- Carries the lower edge of a service hatch in the back of a robot's skirt, so that the hatch lies flush and comes off with a hex key.
- Datum: the middle of the hatch's lower edge.
- Hatch and skirt are both 2.8 mm ABS on one curved surface. It leans inward by about 12° as it rises, and falls away 4 to 5 mm at 85 mm from the middle.
- The hatch is 210 mm wide with corners of 16 mm radius. Its opening is 0.6 mm larger all round.
- Two M4 screws pass through the hatch, 70 mm to either side and 11 mm above the datum.
- Worst load: a 100 N push inward on the hatch's edge.
- Opened regularly; 200 a year.

The hatch needs something behind it to rest on and to be screwed to. The ledge is a strip 34 mm high: 20 mm stands up behind the hatch and 14 mm reaches below it, of which 0.6 mm spans the gap and 13.4 mm is bonded behind the skirt. That puts the screws, 11 mm up, near the middle of the free part.

It is 170 mm wide, which covers both screws with 15 mm to spare and stays clear of the opening's corners.

The thickness is 8 mm, for a 6 mm insert in a 5 mm hole with 2 mm over. Pushed with 100 N at its upper edge, the strip sees 100 × 20.6 / (170 × 8² / 6) = 1.1 MPa if the whole width shares it.

Its face follows the skin's inside with 0.2 mm for adhesive, so skirt and hatch line up to 0.2 mm: the hatch has no adhesive behind it, and its screws draw it in by that much. That double curve is why it is printed, standing on its edge, rather than cut from strip.

CAD program (build123d, mm):

```python
"""Lower ledge. The origin lies on the floor under the middle of the robot's drive axle, with y pointing backward and z up; the hatch's lower edge is at z = 285."""

import functools
import math
from bisect import bisect
from itertools import accumulate
from build123d import *

LEFT, RIGHT = 1, -1
SIDES = (LEFT, RIGHT)
FRONT = 1
BACK = -1
FACING = Plane.XZ  # parting plane of skirt, torso and head; its normal points forward
FIGURE = [
    (0, 279, 224, 277, 3.2, 0, 3), (55, 283, 228, 280, 3.2, 0, 3), (170, 257, 216, 265, 3.1, 0, 3), (350, 212, 187, 226, 2.85, 0, 3),
    (530, 174, 159, 182, 2.6, 0, 3), (700, 143, 133, 141, 2.4, 0, 3), (790, 126, 117, 119, 2.3, 0, 3), (850, 111, 103, 103, 2.3, 0, 3),
    (900, 100, 90, 87, 2.3, 0, 2), (945, 98, 85, 78, 2.3, 0, 2), (990, 106, 89, 77, 2.35, 0, 2), (1040, 118, 99, 81, 2.45, 4, 2),
    (1085, 130, 107, 85, 2.5, 12, 2), (1120, 138, 105, 86, 2.5, 13, 2), (1165, 144, 87, 81, 2.4, 4, 2), (1198, 140, 68, 69, 2.2, 0, 2),
    (1218, 121, 57, 60, 2.1, 0, 1), (1232, 94, 53, 55, 2, 0, 0), (1249, 70, 51, 52, 2, 0, 0), (1272, 55, 51, 51, 2, 0, 0),
    (1300, 51, 51, 51, 2, 0, 0), (1350, 51, 51, 51, 2, 0, 0)]
SLEEVE = [
    (1086, 9, 9, 9, 2, 0, 2), (1090, 25, 25, 25, 2.1, 0, 2), (1100, 39, 39, 39, 2.2, 0, 2), (1118, 46, 47, 47, 2.3, 0, 2), (1155, 48, 49, 49, 2.3, 0, 2),
    (1186, 45, 46, 46, 2.3, 0, 2), (1206, 36, 35, 35, 2.2, 0, 2), (1216, 22, 21, 21, 2.1, 0, 2), (1219, 8, 8, 8, 2, 0, 2)]
HEAD = [
    (1266, 30, 60, 28, 2, 0, 1), (1293, 60, 85, 58, 2, 0, 1), (1320, 80, 101, 79, 2.05, 0, 1), (1365, 103, 116, 104, 2.1, 0, 1),
    (1410, 116, 123, 119, 2.15, 0, 1), (1455, 120, 122, 123, 2.15, 0, 1), (1495, 109, 108, 112, 2.1, 0, 1), (1530, 77, 76, 80, 2, 0, 1),
    (1552, 40, 40, 43, 2, 0, 1), (1560, 7, 7, 7, 2, 0, 1)]
BUST_PLACE, BUST_SPREAD = 0.42, 0.33  # shares of the half width
BROW, BROW_Z, BROW_SPREAD, BROW_WRAP = 7, 1504, 12, 0.15  # a ridge over the visor, which runs out at the temples
DRESS_WALL = 2.8
BOND = 0.2  # bond line and slip gap behind the skin
REACH = 700  # beyond any skin
SKIRT_TOP = 858
HEM_SCREW_Z, HEM_SCREW_Y, HEM_SCREW_X = 50, 125, 90  # two on each side and two behind
TORSO_BOTTOM = 910
SLEEVE_X = 158
COLLAR_Z = 1226
VISOR_SCREW = (99, 1435)
EAR_Y = 42
EAR_Z = 1438
HEAD_SCREW_Y = 10
HEAD_SCREW_Z = (1348, 1522)
SONAR_Z = 179
SONAR_PITCH = 120
HATCH = (210, 250)
HATCH_Z = 410
HATCH_SCREW_X, HATCH_SCREW_IN, HATCH_LAP, LEDGE_HALF = 70, 11, (14, 20), 85
CLEATS_Z = (250, 670)
CLEAT_SCREW = (11, 100)
CHARGE_Z = 120
WAIST_SCREW, NAPE_SCREW = (48, 923), (60, 1203)  # x and z
SLEEVE_CLEAT_FROM = (148, 1166)
SLEEVE_SCREW = (10, 35)
INSERT_LONG = {3: 4, 4: 6}


@functools.cache
def faired(rows, count=600):
    """So many rows at even steps, on the natural cubic spline through the given ones."""
    steps = [math.dist(a[:6], b[:6]) for a, b in zip(rows, rows[1:])]
    knots, columns = [0, *accumulate(steps)], []
    for values in zip(*rows):
        bends = [0.0] * len(rows)
        for _ in range(30):
            for k, (g, h) in enumerate(zip(steps, steps[1:]), 1):
                turn = (values[k + 1] - values[k]) / h - (values[k] - values[k - 1]) / g
                bends[k] = (6 * turn - g * bends[k - 1] - h * bends[k + 1]) / (2 * (g + h))
        column = []
        for i in range(count):
            s = knots[-1] * i / (count - 1)
            k = min(bisect(knots, s), len(steps)) - 1
            t = (s - knots[k]) / steps[k]
            column.append((1 - t) * values[k] + t * values[k + 1] - steps[k] ** 2 * t * (1 - t) * ((2 - t) * bends[k] + (1 + t) * bends[k + 1]) / 6)
        columns.append(column)
    return list(zip(*columns))


def bust(across, side):
    return (side > 0) * sum(math.exp(-((across + s * BUST_PLACE) / BUST_SPREAD) ** 2) for s in SIDES)


def brow(across, side):
    return (side > 0) / (1 - across ** 2 / (1 + BROW_WRAP))


def arch(row, side, relief, count):
    """Points of one section on one side of the parting plane, from seam to seam."""
    u0, v0, u1, v1, above, below, fullness, swell, draft = row
    a, b, high = Vector(u0, v0), Vector(u1, v1), above if side > 0 else below
    lean, points = math.tan(math.radians(draft)) * high / ((b - a).length / 2), []
    for k in range(count):
        cos, sin = math.cos(k * math.pi / (count - 1)), math.sin(k * math.pi / (count - 1))
        radius = (abs(cos) ** fullness + abs(sin) ** fullness) ** (-1 / fullness)
        rise = radius * sin
        across = -radius * cos * (1 - lean * rise * (1 - rise) ** 2)
        points.append((a + b) / 2 + (b - a) / 2 * across + Vector(0, 0, side * rise * (high + swell * relief(across, side))))
    return points


def slope(line, k):
    if 0 < k < len(line) - 1:
        return line[k + 1] - line[k - 1]
    return line[1] * 4 - line[0] * 3 - line[2] if k == 0 else line[-1] * 3 - line[-2] * 4 + line[-3]


def inset_arches(rows, side, inset, *style):
    """The sections, moved inward along the surface's normal. The two end sections stay flat."""
    grid, out = [arch(row, side, *style) for row in rows], []
    for i, line in enumerate(grid):
        square, points = Vector(0, 0, 1).cross(line[-1] - line[0]).normalized(), []
        domed = abs(slope([g[len(line) // 2] for g in grid], i).normalized().dot(square)) < 0.5
        for k, p in enumerate(line):
            along = slope([g[k] for g in grid], i)
            q = p - slope(line, k).cross(along).normalized() * inset * side
            if i in (0, len(grid) - 1):
                off = (q - p).dot(square)
                q -= square * (off + inset * (1 if i else -1)) if domed else along * (off / along.dot(square))
            points.append(q)
        out.append(points)
    return out


def sculpted(rows, side, inset, past, at, count, style=(bust, 25)):
    """A solid lofted through rows: whole, or the half on one side with a drafted skirt that runs past the parting plane."""
    rows = [rows[round(k * (len(rows) - 1) / (count - 1))] for k in range(count)]
    spline = lambda points: Edge.make_spline(points, parameters=list(range(len(points))))
    wires = []
    for points, other in zip(inset_arches(rows, side or FRONT, inset, *style), inset_arches(rows, BACK, inset, *style)):
        a, b = (Vector(p.X, p.Y, -0.3 * side) for p in (points[0], points[-1]))
        if side:
            out, down = (b - a).normalized() * past * 0.07, Vector(0, 0, -side * past)
            rim = [b, b + out + down, a - out + down, a]
            closing = [Edge.make_line(p, q) for p, q in zip(rim, rim[1:])]
        else:
            closing = [spline([b, *other[-2:0:-1], a])]
        wires.append(at * Wire([spline([a, *points[1:-1], b]), *closing]))
    return Solid.make_loft(wires)


def upright(table, low=0, high=2000, x=0):
    rows = faired(tuple((x - half, z, x + half, z, *rest) for z, half, *rest in table))
    return [row for row in rows if low <= row[1] <= high]


def runs_past(inset):
    return 2 + 2.5 * max(inset, 0)


@functools.cache
def skirt_body(side, inset=0):
    return sculpted(upright(FIGURE, high=SKIRT_TOP + 30), side, inset, runs_past(inset), FACING, 30)


@functools.cache
def trunk_body(side, inset=0):
    return sculpted(upright(FIGURE, TORSO_BOTTOM - 22, COLLAR_Z + 40), side, inset, runs_past(inset), FACING, 36)


@functools.cache
def head_body(side, inset=0):
    rows = [(*row[:7], BROW * math.exp(-((row[1] - BROW_Z) / BROW_SPREAD) ** 2), row[8]) for row in upright(HEAD)]
    return sculpted(rows, side, inset, runs_past(inset), FACING, 30 if side == BACK else 50, (brow, 25))


@functools.cache
def sleeve_body(s, side, inset=0):
    return sculpted(upright(SLEEVE, x=s * SLEEVE_X), side, inset, runs_past(inset) + 0.4, FACING, 24)


def slab(x=(-REACH, REACH), y=(-REACH, REACH), z=(-REACH, 3 * REACH)):
    (x0, x1), (y0, y1), (z0, z1) = sorted(x), sorted(y), sorted(z)
    return Solid.make_box(x1 - x0, y1 - y0, z1 - z0, Plane((x0, y0, z0)))


def spot(body, start, way):
    """The plane that touches a body where a line from start leaves it; its normal points out."""
    point, normal = max(body.find_intersection_points(Axis(start, way)), key=lambda hit: hit[0].dot(Vector(way)))
    normal = normal if normal.dot(Vector(way)) > 0 else -normal
    return Plane(point, x_dir=Vector(0, 0, 1).cross(normal).normalized(), z_dir=normal).location


def level(place):
    """A place on the skin, turned so that its normal lies level."""
    sideways = place.x_axis.direction
    return Plane(place.position, x_dir=sideways, z_dir=sideways.cross(Vector(0, 0, 1))).location


@functools.cache
def spots(name):
    """Where screws, sensors, ears and the charging socket sit on the skin."""
    pair = lambda body, side, x, z: [spot(body, (s * x, 0, z), (0, -side, 0)) for s in SIDES]
    hem = lambda side: [level(spot(skirt_body(side), (0, -side * HEM_SCREW_Y, HEM_SCREW_Z), (s, 0, 0))) for s in SIDES]
    rise = math.radians(SLEEVE_SCREW[1])
    return {
        "front hem": lambda: hem(FRONT),
        "back hem": lambda: hem(BACK) + [level(place) for place in pair(skirt_body(BACK), BACK, HEM_SCREW_X, HEM_SCREW_Z)],
        "hem": lambda: spots("front hem") + spots("back hem"),
        "sleeve": lambda: [spot(sleeve_body(s, BACK), (s * SLEEVE_X, SLEEVE_SCREW[0], SLEEVE_CLEAT_FROM[1]), (s * math.cos(rise), 0, math.sin(rise))) for s in SIDES],
        "sonar": lambda: [spot(skirt_body(FRONT), ((k - 1.5) * SONAR_PITCH, 0, SONAR_Z), (0, -1, 0)) for k in range(4)],
        "charge": lambda: [spot(skirt_body(BACK), (0, 0, CHARGE_Z), (0, 1, 0))],
        "hatch": lambda: [p for s in (-1, 1) for p in pair(skirt_body(BACK), BACK, HATCH_SCREW_X, HATCH_Z + s * (HATCH[1] / 2 - HATCH_SCREW_IN))],
        "seam": lambda: [spot(skirt_body(BACK), (0, CLEAT_SCREW[0], z + k * CLEAT_SCREW[1]), (s, 0, 0)) for z in CLEATS_Z for s in SIDES for k in (-1, 1)],
        "belly": lambda: pair(trunk_body(FRONT), FRONT, *WAIST_SCREW),
        "loin": lambda: pair(trunk_body(BACK), BACK, *WAIST_SCREW),
        "nape": lambda: pair(trunk_body(BACK), BACK, *NAPE_SCREW),
        "visor": lambda: pair(head_body(FRONT), FRONT, *VISOR_SCREW),
        "head": lambda: [spot(head_body(BACK), (0, HEAD_SCREW_Y, z), (s, 0, 0)) for z in HEAD_SCREW_Z for s in SIDES],
        "ear": lambda: [spot(head_body(BACK), (0, EAR_Y, EAR_Z), (s, 0, 0)) for s in SIDES],
    }[name]()


def bore(places, d, deep=12, above=4):
    """Holes along the normals of places on the skin."""
    return [place * Solid.make_cylinder(d / 2, deep + above, Plane.XY.offset(-deep)) for place in places]


def insert_holes(places, d, wall):
    return bore(places, d + 1, wall + INSERT_LONG[d] + 6)


LINING = DRESS_WALL + BOND
way = -1

edge, screws = HATCH_Z + way * HATCH[1] / 2, spots("hatch")[way + 1:way + 3]
with BuildPart() as part:
    add(skirt_body(BACK, LINING) & slab((-LEDGE_HALF, LEDGE_HALF), (20, REACH), (edge + way * HATCH_LAP[0], edge - way * HATCH_LAP[1])))
    add(skirt_body(BACK, LINING + INSERT_LONG[4] + 2), mode=Mode.SUBTRACT)
    add(insert_holes(screws, 4, LINING), mode=Mode.SUBTRACT)

result = part.part
```
